- Front cover of a flowmeter's electronics head. It protects a display and three keys, shows them through a glass, and is unscrewed by hand to reach the keys.
- Depths run forward from the housing shoulder that the cover stops against.
- Housing: M95 x 1.5 male thread from 4.7 to 16 mm. Behind it, from 1.5 to 4.65 mm, an O-ring of 2.5 mm cord lies in a groove 91.4 across.
- Display: 81 mm across as far as 71.2 mm, then 63 across to 71.5 mm; the keys reach 72.7 mm. Screen and keys lie within a 54 mm circle.
- Glass: toughened, 78 x 6, in a rubber channel 81.5 across with 2 mm on each face, to be squeezed to 1.7 mm.
- A ring threaded M85 x 1, 6 thick and bored 66, holds the glass from behind. It must not touch the display.
- Order quantity is 2,000 a year, for -20 to 45 °C and IP65.

The display sets the depth. The glass ring starts at 72.6 mm, 1.4 mm clear of the display's rim at 71.2 mm, and the keys stand inside its bore. Ring, glass, rubber and a 5 mm lip bring the cover to 93 mm.

A deep, hollow shape like this suits die casting, and 2,000 a year repays the die. A380 takes threads well. The inside tapers at least 1.5° and the grip flutes run along the pull, so the die opens without slides. Both threads and the glass seat are then turned in one chucking, which keeps them in line. Powder coat finishes the outside; the turned faces are masked, as its film would jam the threads.

The ring screws down to a shoulder 9.4 mm behind the lip. So each rubber face keeps 1.7 mm, however hard the ring is tightened. The 64 mm opening shows the screen and keys.

At the mouth a 95.5 bore squeezes the O-ring 18%. It opens to 97, so that its edge clears the fitted O-ring's 96.4.

The model, in build123d:

```python
"""Display cover."""

from math import radians, tan
from build123d import *

HEAD_D = 101
DRAFT = 1.5
STOCK = 0.5
COVER_THREAD = 95
COVER_DRAFT = 1
SEAL_BORE, SEAL_BORE_L, RELIEF_FROM, RELIEF_W = 95.5, 5, 16.5, 4
LEAD_IN_D, LEAD_IN_L = 97, 1.5  # opens wider than the fitted O-ring, whose groove lies beyond it
COVER_ROOM_D = 92
GRIPS, GRIP_W = 12, 13
FRONT_L, BAND_L, CONE_D, NOSE_D, NOSE_EDGE = 93, 35, 98, 93.5, 3.5
FLUTE_FROM, FLUTE_R = 31, 47.3
VIEW_D, LIP_T = 64, 5
GLASS_T = 6
GLASS_SEAT_D = 82
PANE_GAP = 1.7
RING_THREAD = 85
RING_T = 6
LIP_Z = FRONT_L - LIP_T
GLASS_Z = LIP_Z - PANE_GAP - GLASS_T
RING_Z = GLASS_Z - PANE_GAP - RING_T
LEDGE_Z, RING_SEAT_Z, RING_RELIEF_Z = RING_Z - 1, RING_Z + RING_T, RING_Z + RING_T - 2


def lean(length, angle):
    return length * tan(radians(angle))


def section(*corners):
    """Half section of a round piece from corners (diameter, z), or (diameter, z, radius) where rounded."""
    with BuildSketch(Plane.XZ, mode=Mode.PRIVATE) as half:
        with BuildLine():
            Polyline([(c[0] / 2, c[1]) for c in corners], close=True)
        make_face()
        for d, z, radius in (c for c in corners if len(c) == 3):
            fillet(half.vertices().sort_by_distance((d / 2, z, 0))[0], radius)
    return half.sketch


def flutes(count, start, floor):
    """Grip flutes round a cover, over a floor of corners (diameter, z)."""
    with BuildPart(mode=Mode.PRIVATE) as flute:
        revolve(section(*floor, (HEAD_D + 4, floor[-1][1]), (HEAD_D + 4, floor[0][1])))
        with BuildSketch(Plane.XY.offset(floor[0][1] - 1)):
            with Locations((-HEAD_D / 2, 0)):
                Rectangle(16, GRIP_W)
        extrude(amount=floor[-1][1] - floor[0][1] + 2, taper=-COVER_DRAFT, mode=Mode.INTERSECT)
    return [Rot(0, 0, start + i * 360 / count) * flute.part for i in range(count)]


def cover_mouth():
    """What is turned out of the cover's mouth: face, O-ring bore, thread and its relief."""
    relief = RELIEF_FROM + RELIEF_W
    return section((0, -1), (HEAD_D + 1, -1), (HEAD_D + 1, 1), (HEAD_D - 1, 0), (LEAD_IN_D, 0), (SEAL_BORE, LEAD_IN_L), (SEAL_BORE, SEAL_BORE_L),
                   (COVER_THREAD, SEAL_BORE_L + 0.25), (COVER_THREAD, RELIEF_FROM), (SEAL_BORE, RELIEF_FROM), (SEAL_BORE, relief), (0, relief))


def display_cover_casting():
    seat = GLASS_SEAT_D - 3 * STOCK
    with BuildPart() as casting:
        revolve(section((COVER_ROOM_D, -STOCK), (HEAD_D, -STOCK), (HEAD_D - 2 * lean(BAND_L, COVER_DRAFT), BAND_L), (CONE_D, BAND_L), (NOSE_D, FRONT_L, NOSE_EDGE),
                        (VIEW_D + 2 * lean(LIP_T, 5), FRONT_L, 1.5), (VIEW_D, LIP_Z - STOCK), (seat, LIP_Z - STOCK, 1),
                        (seat + 2 * lean(LIP_Z - LEDGE_Z, 2), LEDGE_Z), (COVER_ROOM_D - 2 * lean(LEDGE_Z, DRAFT), LEDGE_Z, 1.5)))
        add(flutes(GRIPS // 2, 0, [(2 * FLUTE_R + 1, FLUTE_FROM), (2 * FLUTE_R - 0.5, FRONT_L)]), mode=Mode.SUBTRACT)
        add(flutes(GRIPS // 2, 360 / GRIPS, [(CONE_D + 0.3, FLUTE_FROM), (CONE_D, BAND_L)]), mode=Mode.SUBTRACT)
    return casting.part


with BuildPart() as cover:
    add(display_cover_casting())
    revolve(cover_mouth(), mode=Mode.SUBTRACT)
    revolve(section((0, LEDGE_Z - 1), (RING_THREAD, LEDGE_Z - 1), (RING_THREAD, RING_RELIEF_Z), (RING_THREAD + 0.5, RING_RELIEF_Z), (RING_THREAD + 0.5, RING_SEAT_Z),
                    (GLASS_SEAT_D, RING_SEAT_Z), (GLASS_SEAT_D, LIP_Z), (0, LIP_Z)), mode=Mode.SUBTRACT)

result = cover.part
```
